Between the two front legs of a spraying drone runs a level cross member that stops the legs from spreading and carries the front of the pump's plate. Measured from its middle, clamps with a round 14 mm bore grip it from 114 mm outward on each side, and the legs' surfaces begin at 150 mm; vertical M3 screws from the plate's two posts pass through it at 107 mm to the left and 85 mm to the right, and two brackets for a splash cover clamp round it at 76 mm to the left and 100 mm to the right. It sees up to 55 N along its length and 12 N of hanging load on landing, gets wet with spray, and is needed 150 times a year at low cost.

The clamps set the outside at 14 mm, and the loads are small, so a plain tube will do. I use phenolic laminate tube with a 12 mm bore: light, fairly resistant to damp and cheaper than carbon.

Even if all 12 N hung at mid-span between the clamps, the moment would be 12 x 228 / 4 = 0.68 N m, or 5.5 MPa. The 55 N pull adds about 1.3 MPa.

It is sawn to 292 mm. Each end then has 32 mm in its clamp and stays about 4 mm clear of the leg, so saw tolerance never forces the legs apart.

Two 3.2 mm holes, drilled straight through in a jig, fit closely round the M3 screws and so place the posts. The thin wall would crush under a tight screw, so the open bore leaves room for a solid plug at each hole.

The model, in CadQuery:

```python
"""Front rail."""

import cadquery as cq

PIN_HOLE = 3.2
LEG_Y = 70
RAIL_OD = 14
RAIL_ID = 12
RAIL_L = 292
PLATE_POSTS = [(-107, -LEG_Y), (85, -LEG_Y), (32, LEG_Y)]

posts = PLATE_POSTS[:2]

rail = (
    cq.Workplane("YZ", origin=(-RAIL_L / 2, 0, 0))
    .circle(RAIL_OD / 2)
    .circle(RAIL_ID / 2)
    .extrude(RAIL_L)
)
pins = (
    cq.Workplane("XY", origin=(0, 0, -RAIL_OD / 2))
    .pushPoints([(x, 0) for x, _ in posts])
    .circle(PIN_HOLE / 2)
    .extrude(RAIL_OD)
)

result = rail.cut(pins)
```
